- We need 40,000 a year of the conductor that joins the earth contact of a cable plug to the steel flux frame of a 230 V solenoid coil.
- Datum: centre of the plug's seating face on the coil. "Outward" runs along the coil's axis, "below" runs towards it.
- Plug, EN 175301-803 form A: takes a flat blade 6.3 x 0.8 mm, standing 12 mm above the face and centred 9 mm outward, broad sides facing inward and outward.
- Frame: the outer face of its end plate lies 17.5 mm outward. The plate's top edge is 18.5 mm below; a notch in its middle reaches up to 28 mm below. The joint must be permanent and conduct.
- In between, the bobbin's cheek reaches 12.5 mm outward and up to 18.5 mm below.
- Everything below the seating face is moulded into epoxy, which ends 19.5 mm outward; beyond 14 mm outward, its top lies about 10 mm below.
- Pulling off the plug must not loosen the blade.

Plug and frame are 8.5 mm apart along the coil, with a bobbin cheek in the way. One cranked strip joins them without a second joint. It is stamped from 0.8 mm stainless 304, which is the plug's blade thickness, takes a spot weld to the frame and needs no plating.

- **Blade:** 6.3 mm wide, with 1 mm corners at the tip that lead it into the plug's contact.
- **Crank:** two right-angle bends of 0.8 mm inside radius. The cross arm runs with its underside 15.9 mm below the seating face, so it passes 2.6 mm above the cheek.
- **Foot:** it ends 27.5 mm below, 0.5 mm short of the plate's notch. That laps the plate by 9 mm over the full width, which is room for the weld. Its outer side lies 18.3 mm outward and keeps 1.2 mm of epoxy over it.
- **Hole:** 2 mm across, 5.5 mm below the face. Epoxy fills it and keys the blade against the pull of the plug.

CAD program (OpenSCAD, mm):

```openscad
// Earth terminal. x runs outward and z up; the origin is on the coil's axis,
// 44.5 mm below the plug's seating face and 9 mm outward of that face's centre.

$fn = 96;

FLANGE_L = 4.5;
SOCKET_Z = 44.5;
EARTHING_H = 1;
YOKE_FROM = FLANGE_L + EARTHING_H;
YOKE_L = 39;
PLUG_X = 27;
BLADE_PITCH = 18;
BLADE_W = 6.3;
BLADE_T = 0.8;
BLADE_H = 12;
BLADE_R = 1;
ARM_Z = 29;
KEY_D = 2;
KEY_Z = 39;
BEND_R = 0.8;
EARTH_FOOT = 17;
BLADE_TOP = SOCKET_Z + BLADE_H;
EARTH_REACH = YOKE_FROM + YOKE_L + BLADE_T / 2 - PLUG_X - BLADE_PITCH / 2;

eps = 0.01;

function arc(c, r, from, to, n = $fn / 4) =
    [for (i = [0 : n]) let (a = from + (to - from) * i / n) c + r * [cos(a), sin(a)]];

// Bent strip, seen from the side
module strip() {
    t = BLADE_T / 2;
    mid_r = BEND_R + t;
    upper = [mid_r, ARM_Z + mid_r];
    lower = [EARTH_REACH - mid_r, ARM_Z - mid_r];
    polygon(concat(
        [[-t, BLADE_TOP + eps]],
        arc(upper, BEND_R + BLADE_T, 180, 270),
        arc(lower, BEND_R, 90, 0),
        [[EARTH_REACH - t, EARTH_FOOT], [EARTH_REACH + t, EARTH_FOOT]],
        arc(lower, BEND_R + BLADE_T, 0, 90),
        arc(upper, BEND_R, 270, 180),
        [[t, BLADE_TOP + eps]]
    ));
}

// Blade outline with rounded tip and key hole, seen from the front
module outline() {
    difference() {
        hull() {
            for (side = [-1, 1])
                translate([side * (BLADE_W / 2 - BLADE_R), BLADE_TOP - BLADE_R])
                    circle(r = BLADE_R);
            translate([-BLADE_W / 2, EARTH_FOOT - 1])
                square([BLADE_W, 1]);
        }
        translate([0, KEY_Z])
            circle(d = KEY_D);
    }
}

module blade() {
    intersection() {
        rotate([90, 0, 0])
            linear_extrude(height = BLADE_W + 2, center = true)
                strip();
        translate([-BLADE_T, 0, 0])
            rotate([90, 0, 90])
                linear_extrude(height = EARTH_REACH + 2 * BLADE_T)
                    outline();
    }
}

blade();
```
